- Job: keeps the hinged frame of a current transformer shut on its base, and lets it go when finger and thumb pinch both faces.
- Datum: middle of the base's thickness (x = 0) and its underside (y = 0).
- Base: outer faces at x ±16.5, walls 2.2 mm. Each face has an opening for a tongue, 20.6 mm wide at y 6.7 and narrowing to 16.1 mm from y 12 up; from y 28.7 up it is 21.6 mm wide. A seat at y 7 carries the part, and ledges at y 9, 20.6 mm apart, can hold it down at both sides.
- Frame: a ledge inside each face, tip at x ±13.2, top at y 31 when shut, between guides 17.7 mm apart. A tab on each face fills the base's opening from y 29 up.
- A steel core fills x ±7.5 between the faces, from y 12 up when shut; it can sink to y 11.5.
- Load: 26 N upward in all while shut.
- Release at 30 N or less on each side; it must snap in by itself despite moulding scatter.
- Indoor switchboard, flame rating V0; 6,000 a year.

Both hooks must let go in one pinch, so I join two springy tongues by a bridge and mould them as one piece in V0 polycarbonate. The mould parts across the middle of the buttons and needs no slide.

The bridge is 2 mm thick and 24 mm wide. That is wider than the tongues' 20 mm feet, so the base's ledges can trap it.

Each hook overlaps its ledge by 0.9 mm and has 0.3 mm of room above it, so it still snaps in when the mouldings vary. Its top is a ramp that the ledge rides down.

The tongue is 1.8 mm thick, with the button 12 mm above its root. Moving the hook 0.9 mm bends the button point about 0.4 mm, a strain of 1.5 x 0.4 x 1.8 / 12² = 0.75%. A rib behind each button meets the core after 0.9 mm. Strain there is about 1.7%, so hard pressing needs a life test.

CAD program (FreeCAD, mm):

```python
"""Latch. Two springy tongues on a bridge, each with a button and a ramped hook; x runs through the base."""

import math

import FreeCAD as App
import Part
from FreeCAD import Vector

HALF = 16.5
DRAFT = 0.6
PLAY = 0.3
SNUG = 0.1
WALL = 2.2
INNER = HALF - WALL
CORE = 15
TAB_Y = 29
TONGUE_W = 15.5
DOVETAIL_W = 20
DOVETAIL_H = 5
LATCH_Y = 7
HOOK_TOP = 34.5
BUTTON_D, BUTTON_H, BUTTON_Y = 14.5, 1.6, 21
TONGUE_T = 1.8
BRIDGE_T = 2
BRIDGE_W = 24
LEDGE = 1.1
LEDGE_H = 2
CATCH = 0.9
BUTTON_TRAVEL, STOP_T = 0.9, 1.2  # a rib behind each button then meets the core
HOOK_PLAY = 0.3  # room between hook and ledge as the rims meet
BRIDGE_TOP = LATCH_Y + BRIDGE_T

ORIGIN = Vector(0, 0, 0)
X, Z = Vector(1, 0, 0), Vector(0, 0, 1)


def drafted(outline, height):
    """Lofts an outline from z = 0 up to height; it narrows toward the end by the draft."""
    inset = height * math.tan(math.radians(DRAFT))
    return Part.makeLoft([outline(0, 0), outline(inset, height)], True, True)


def button_outline():
    """A latch tongue with its dovetail foot, about z = 0."""
    half = [(DOVETAIL_W / 2, LATCH_Y), (TONGUE_W / 2, LATCH_Y + DOVETAIL_H), (TONGUE_W / 2, HOOK_TOP + 1)]
    points = [Vector(0, y, z) for z, y in half] + [Vector(0, y, -z) for z, y in reversed(half)]
    return Part.Face(Part.makePolygon(points + points[:1]))


stem, catch, floor, jog = INNER - LEDGE - SNUG, TAB_Y + LEDGE_H + HOOK_PLAY, BRIDGE_TOP, TAB_Y - PLAY
back, barb = stem - TONGUE_T, stem + SNUG + CATCH


def tongue_outline(inset, z):
    """The side view of a tongue with its hook and rib, all sides moved inward by inset."""
    # the hook's ramp
    run, rise = barb - (back + 1.2), HOOK_TOP - (catch + 0.5)
    ramp = math.hypot(run, rise)
    ramp_y = catch + 0.5 - inset * (ramp - rise) / run
    ramp_x = back + 1.2 - inset * (ramp - run) / rise
    # the rounded corner between tongue and floor
    cx, cy, r = HALF - TONGUE_T - 0.5, floor + 0.5, 0.5 + inset
    inner = HALF - TONGUE_T + inset
    rib_x = CORE / 2 + BUTTON_TRAVEL + inset
    rib_y = STOP_T / 2 - inset
    points = [
        (cx, cy - r),
        (back + inset, floor - inset),
        (back + inset, LATCH_Y + inset),
        (HALF - inset, LATCH_Y + inset),
        (HALF - inset, jog - inset),
        (stem - inset, jog - inset),
        (stem - inset, catch + inset),
        (barb - inset, catch + inset),
        (barb - inset, ramp_y),
        (ramp_x, HOOK_TOP - inset),
        (back + inset, HOOK_TOP - inset),
        (back + inset, jog - TONGUE_T + inset),
        (inner, jog - TONGUE_T + inset),
        (inner, BUTTON_Y + rib_y),
        (rib_x, BUTTON_Y + rib_y),
        (rib_x, BUTTON_Y - rib_y),
        (inner, BUTTON_Y - rib_y),
        (cx + r, cy),
    ]
    points = [Vector(x, y, z) for x, y in points]
    middle = Vector(cx + r * math.sqrt(0.5), cy - r * math.sqrt(0.5), z)
    corner = Part.Arc(points[-1], middle, points[0]).toShape()
    return Part.Wire(Part.makePolygon(points).Edges + [corner])


def bridge_outline(inset, z):
    x = INNER - SNUG - inset
    y0, y1 = LATCH_Y + inset, floor - inset
    return Part.makePolygon([Vector(-x, y0, z), Vector(x, y0, z), Vector(x, y1, z), Vector(-x, y1, z), Vector(-x, y0, z)])


tongue = drafted(tongue_outline, DOVETAIL_W / 2)
tongue = tongue.common(button_outline().extrude(X * (HALF + 1)))
tongue = tongue.fuse(tongue.mirror(ORIGIN, Z))

# the button is a cap of a sphere
radius = ((BUTTON_D / 2) ** 2 + BUTTON_H ** 2) / (2 * BUTTON_H)
centre = Vector(HALF - SNUG + BUTTON_H - radius, BUTTON_Y, 0)
dome = Part.makeSphere(radius, centre, X, math.degrees(math.asin((radius - BUTTON_H) / radius)), 90, 360)
tongue = tongue.fuse(dome).removeSplitter()

# the bridge is wider than the dovetails, so the base's ledges trap it
bridge = drafted(bridge_outline, BRIDGE_W / 2)
bridge = bridge.fuse(bridge.mirror(ORIGIN, Z))

latch = bridge.multiFuse([tongue, tongue.mirror(ORIGIN, X)]).removeSplitter()

result = latch
Part.show(result)
```
